This is the removable rear half of a robot's column cover, behind which lie battery plugs and electronics. Measured from the column's axis and the floor, it continues the front half's outer skin, which is 133.2 mm in radius above 617 mm and flares below that on a 690 mm arc to 228.6 mm at 267 mm; it ends between a lower cover at 266 mm and a console at 762 mm. It is held at M4 threads in two posts on the rear centre line, 625 and 742 mm up, whose ends reach 129.6 mm from the axis, and in two blocks 125° round from the front, 285 mm up and square to the flare; it must let an 80 mm fan at 682 mm blow out, keep fingers out (IP20), and stand daily disinfectant and knocks from beds, for 40 robots a year.

Forty large, smooth half-shells a year suit vacuum forming: ABS sheet over one simple tool, then routed and painted so that it wipes clean. The sheet ends at 3.5 mm, so the posts' ends, 129.6 mm out, meet its inner face.

The shell stops 0.5 mm short of the column's middle plane, half of a 1 mm seam with the front. It runs from 267 to 759 mm, which leaves 1 mm below and 3 mm above, so it pulls straight back past both neighbours.

Four 4.5 mm holes take the screws. The two in the hem are drilled square to the flare, about 29° up from level, so that the heads sit flat.

Six slots of 80 × 6 mm, 12 mm apart, face the fan. They open 28 cm², and their 6 mm width is well below the 12.5 mm that IP20 allows.

The model, in FreeCAD:

```python
"""Rear shell."""

import math
import FreeCAD as App
import Part
from FreeCAD import Vector

WALL = 3.5  # ABS after forming
SEAM = 1  # between the column's halves
BASE_R, BELL_Z, SHOULDER_ARC, FLARE_ARC, BELL_ANGLE = 270, 140, 210, 690, 32
COLUMN_R = BASE_R - (SHOULDER_ARC + FLARE_ARC) * (1 - math.cos(math.radians(BELL_ANGLE)))
WAIST_Z = BELL_Z + (SHOULDER_ARC + FLARE_ARC) * math.sin(math.radians(BELL_ANGLE))
COLUMN_TOP = 759
SLOT_Z = 266
VENT_L, VENT_W, VENT_PITCH, VENTS = 80, 6, 12, 6
FAN_Z = 682
STAY_Z = (625, 742)
HEM_ANGLES = (-125, 125)
HEM_Z = 285
CLEAR = {3: 3.4, 4: 4.5, 5: 5.5, 6: 6.6, 8: 9}

X, Y, Z = Vector(1, 0, 0), Vector(0, 1, 0), Vector(0, 0, 1)


def sin(degrees):
    return math.sin(math.radians(degrees))


def cos(degrees):
    return math.cos(math.radians(degrees))


def radial(angle, r, z):
    """A place on the base, so many degrees from the front: z points outward and y up."""
    return App.Placement(Vector(r * sin(angle), -r * cos(angle), z), App.Rotation(Z, angle) * App.Rotation(X, 90))


def bell_radius(z, inset=0.0):
    """Radius of the bell at height z, so far under its skin."""
    if z >= WAIST_Z:
        return COLUMN_R - inset
    if z >= BELL_Z + (SHOULDER_ARC - inset) * sin(BELL_ANGLE):
        return COLUMN_R + FLARE_ARC - math.sqrt((FLARE_ARC + inset) ** 2 - (WAIST_Z - z) ** 2)
    return BASE_R - SHOULDER_ARC + math.sqrt((SHOULDER_ARC - inset) ** 2 - (z - BELL_Z) ** 2)


VENT_SLOTS = [(0, FAN_Z + VENT_PITCH * (k - (VENTS - 1) / 2), VENT_L, VENT_W, VENT_W / 2) for k in range(VENTS)]
HEM_TILT = math.degrees(math.asin((WAIST_Z - HEM_Z) / FLARE_ARC))
HEM_SCREW = radial(0, bell_radius(HEM_Z), HEM_Z) * App.Placement(Vector(), App.Rotation(X, -HEM_TILT))  # square to the flare
HEM_SCREWS = [App.Placement(Vector(), App.Rotation(Z, a)) * HEM_SCREW for a in HEM_ANGLES]


def slots(rows):
    """Cutters towards the rear for round-ended slots (x, z, length, width, end radius)."""
    cutters = []
    for x, z, length, width, r in rows:
        left, right = x - length / 2 + r, x + length / 2 - r
        low, high = z - width / 2, z + width / 2
        wire = Part.Wire([
            Part.makeLine(Vector(left, 0, low), Vector(right, 0, low)),
            Part.Arc(Vector(right, 0, low), Vector(right + r, 0, z), Vector(right, 0, high)).toShape(),
            Part.makeLine(Vector(right, 0, high), Vector(left, 0, high)),
            Part.Arc(Vector(left, 0, high), Vector(left - r, 0, z), Vector(left, 0, low)).toShape(),
        ])
        cutters.append(Part.Face(wire).extrude(Vector(0, BASE_R, 0)))
    return cutters


def skin(z, inset=0.0):
    """The point of the bell's profile at height z, so far under its skin."""
    return Vector(bell_radius(z, inset), 0, z)


# section of the wall, turned through the rear half
foot = SLOT_Z + SEAM
middle = (foot + WAIST_Z) / 2
profile = Part.Wire([
    Part.Arc(skin(foot), skin(middle), skin(WAIST_Z)).toShape(),
    Part.makeLine(skin(WAIST_Z), skin(COLUMN_TOP)),
    Part.makeLine(skin(COLUMN_TOP), skin(COLUMN_TOP, WALL)),
    Part.makeLine(skin(COLUMN_TOP, WALL), skin(WAIST_Z, WALL)),
    Part.Arc(skin(WAIST_Z, WALL), skin(middle, WALL), skin(foot, WALL)).toShape(),
    Part.makeLine(skin(foot, WALL), skin(foot)),
])
shell = Part.Face(profile).revolve(Vector(0, 0, 0), Z, 180)

# half the seam comes off the rear shell
shell = shell.cut(Part.makeBox(2 * BASE_R, 1.5 * SEAM, COLUMN_TOP + 10, Vector(-BASE_R, -SEAM, 0)))

cutters = slots(VENT_SLOTS)
for z in STAY_Z:
    cutters.append(Part.makeCylinder(CLEAR[4] / 2, BASE_R, Vector(0, 0, z), Y))
for place in HEM_SCREWS:
    screw = Part.makeCylinder(CLEAR[4] / 2, 3 * WALL, Vector(0, 0, -1.5 * WALL))
    cutters.append(screw.transformed(place.toMatrix()))

result = shell.cut(cutters)
Part.show(result)
```
